- One of three loose blades on the open weed cutter of a small robot; three a year.
- Datum: the cutter's vertical axis.
- It hangs under a hub arm on a shoulder screw at radius 15 mm. The shoulder is 4 mm in diameter and 1.2 mm long, and the blade must swing freely on it.
- Speed 9,000 rpm, always the same way round.
- It cuts soft stems up to 2 mm thick. The three together must clear a strip at least 65 mm wide.
- It will hit stones, and there is no guard, so a hand may touch it.
- Wet plant sap, grit and sun.

A hand may meet this blade, so I want little mass and an edge that gives way. Nylon PA6, 0.8 mm thick, makes a blade of 0.4 g that bends; steel of the same shape would have seven times the energy.

It widens from 10 mm at the root to 24 mm near the tip and ends at radius 38, a 76 mm strip. The leading edge is bevelled at 30° down to a blunt land of 0.2 mm.

With its centre of mass at radius 26 it pulls 0.0004 × 942² × 0.026 = 9 N. That is 9 / (4 × 0.8) = 2.8 MPa on the shoulder, and 2.3 MPa of shear in the 2.5 mm of nylon behind the eye. The eye is 5 mm, and the shoulder leaves 0.4 mm of height, so grit does not lock it and it swings back from a stone.

Eye, outline and bevel are milled in one set-up from sheet.

The model, in CadQuery:

```python
"""Blade."""

import math
import cadquery as cq

BLADE_T = 0.8
BLADE_R = 38
BLADE_ROOT, BLADE_CORNER = (10, 5), (35, 12)
BLADE_BEVEL, BLADE_LAND = 30, 0.2
BLADE_PIVOT = 15
BLADE_EYE = 5

(root, root_half), (corner, corner_half) = BLADE_ROOT, BLADE_CORNER
edge = cq.Vector(corner - root, corner_half - root_half, 0).normalized()
blade = (
    cq.Workplane("XY")
    .moveTo(corner, corner_half)
    .lineTo(root, root_half)
    .lineTo(root, -root_half)
    .lineTo(corner, -corner_half)
    .threePointArc((BLADE_R, 0), (corner, corner_half))
    .close()
    .moveTo(BLADE_PIVOT, 0)
    .circle(BLADE_EYE / 2)
    .extrude(BLADE_T)
)
# the leading edge is bevelled down to a blunt land
bevel = (
    cq.Workplane(cq.Plane((root, root_half, BLADE_LAND), xDir=(-edge.y, edge.x, 0), normal=edge))
    .polyline([(0, 0), (0, 2 * BLADE_T), (-2 * BLADE_T / math.tan(math.radians(BLADE_BEVEL)), 2 * BLADE_T)])
    .close()
    .extrude(BLADE_R, both=True)
)

result = blade.cut(bevel)
```
